The bell joins a drone motor's magnet ring to its shaft and propeller hub, turning at up to 3000 rpm with 30 N·m of peak torque and 490 N of lift, in spray and dust; four per machine make 12,000 a year. Heights run down from the hub's seat, which takes four M5 screws on a 46 mm circle: the shaft has a 27 mm head in the top 3 mm and a 22.06 mm press seat from there to 16.5 mm, and the ring, 143 mm inside and 147 mm outside, begins at 20 mm and is bonded on. The fixed bearing hub, 44 mm across, ends 18 mm down and the windings, out to 66 mm radius, 21 mm down; the stator's core, 138 mm across, and the magnets inside the ring both begin 25 mm down; warm air rising through the motor must get out.

Torque runs from the ring through the bell straight to the hub screws, and lift pulls up on the shaft's head. The bell must hold the ring true, so I turn it from 6061-T6. It is light, and the ring's spigot and the shaft's seat are cut on the same axis.

A 60 mm boss, 12 mm thick, gives the M5 screws a full thread and the shaft a long seat. A recess in its top takes the head, which carries the lift positively and leaves the press fit to centre the shaft. From the boss a shallow cone thins from 4 mm to 3 mm at the rim. It is stiffer than a flat disc and clears the windings by about 4 mm.

A 4 mm spigot, which ends 1 mm above the magnets and the core, centres the ring. Twelve slots, 20 mm wide, cut through it and open 2.5 mm above the ring, so air leaves sideways. The lands between them leave about 730 mm² of bond, loaded to 0.6 MPa at peak torque.

The part in build123d (millimetres):

```python
"""Rotor bell. z points up, and the hub's seat, from which the brief measures down, lies at z = 102."""

import math
from build123d import *

BELL_D = 147
RING_TOP = 82
BELL_SPIGOT = 143
BELL_TOP = 102
BELL_BOSS = 60
BELL_FLOOR = 88
SHAFT_SEAT = 22
SHAFT_HEAD = 27
HUB_PCD = 46
SUB = Mode.SUBTRACT
Z = Vector(0, 0, 1)
TOP = Plane.XY


def polar(r, angle):
    return r * math.cos(math.radians(angle)), r * math.sin(math.radians(angle))


def circle_of(d, count, start=0):
    return [polar(d / 2, start + 360 * k / count) for k in range(count)]


def blended(corners, closed=True):
    """Lines through corners (point, radius), with an arc at each corner that has a radius."""
    spans = []
    for k, (p, r) in enumerate(corners):
        if not r:
            spans.append((p,))
            continue
        a, b = (corners[k - 1][0] - p).normalized(), (corners[(k + 1) % len(corners)][0] - p).normalized()
        half = math.radians(a.get_angle(b)) / 2
        spans.append((p + a * (r / math.tan(half)), p + (a + b).normalized() * (r / math.sin(half) - r), p + b * (r / math.tan(half))))
    edges = []
    for span, after in zip(spans, spans[1:] + (spans[:1] if closed else spans[-1:])):
        if len(span) == 3:
            edges.append(Edge.make_three_point_arc(*span))
        if (after[0] - span[-1]).length > 1e-6:
            edges.append(Edge.make_line(span[-1], after[0]))
    return Wire(edges)


def sketch(plane, points):
    """A closed outline of points (a, b) or (a, b, corner radius)."""
    if sum(p[0] * q[1] - q[0] * p[1] for p, q in zip(points, points[1:] + points[:1])) < 0:
        points = points[::-1]
    return Face(blended([(plane.from_local_coords((p[0], p[1], 0)), p[2] if len(p) > 2 else 0) for p in points]))


def rect(a0, a1, b0, b1, r=0):
    return [(a0, b0, r), (a1, b0, r), (a1, b1, r), (a0, b1, r)]


def pad(plane, points, start, end, mode=Mode.ADD):
    extrude(sketch(plane.offset(start), points), amount=end - start, dir=plane.z_dir, mode=mode)


def turned(points, mode=Mode.ADD, plane=Plane.XY):
    """Revolves an outline of (radius, height) about the plane's normal."""
    revolve(sketch(Plane(plane.origin, plane.x_dir, -plane.y_dir), points), Axis(plane.origin, plane.z_dir), mode=mode)


def rods(points, along, d, length, mode=Mode.ADD):
    add([Solid.make_cylinder(d / 2, length, Plane(p, z_dir=along)) for p in points], mode=mode)


def holes(points, along, d, depth):
    rods(points, along, d, depth, SUB)


def at_z(points, z):
    return [(x, y, z) for x, y in points]


HUB_SCREWS = circle_of(HUB_PCD, 4, 45)
BELL_LOW, VENT_TOP, VENTS = RING_TOP - 4, RING_TOP + 2.5, 12


def bell_section():
    r, spigot, low = BELL_D / 2, BELL_SPIGOT / 2 - 0.02, BELL_LOW
    return [(spigot - 3, low), (spigot - 0.5, low), (spigot, low + 0.5), (spigot, RING_TOP), (r, RING_TOP), (r, RING_TOP + 4), (r - 1.5, RING_TOP + 5.5), (BELL_BOSS / 2, 94), (BELL_BOSS / 2, BELL_TOP),
            (SHAFT_HEAD / 2 + 0.25, BELL_TOP), (SHAFT_HEAD / 2 + 0.25, BELL_TOP - 3), (SHAFT_SEAT / 2 + 0.5, BELL_TOP - 3), (SHAFT_SEAT / 2, BELL_TOP - 3.5), (SHAFT_SEAT / 2, BELL_FLOOR + 2),
            (BELL_BOSS / 2, BELL_FLOOR + 2), (spigot - 3, RING_TOP + 3)]


with BuildPart() as part:
    turned(bell_section())
    for k in range(VENTS):
        pad(TOP.rotated((0, 0, 360 / VENTS * k)), rect(BELL_SPIGOT / 2 - 8, BELL_D / 2 + 2, -10, 10), BELL_LOW, VENT_TOP, SUB)
    holes(at_z(HUB_SCREWS, BELL_TOP), -Z, 5, BELL_TOP - BELL_FLOOR)

result = part.part
```
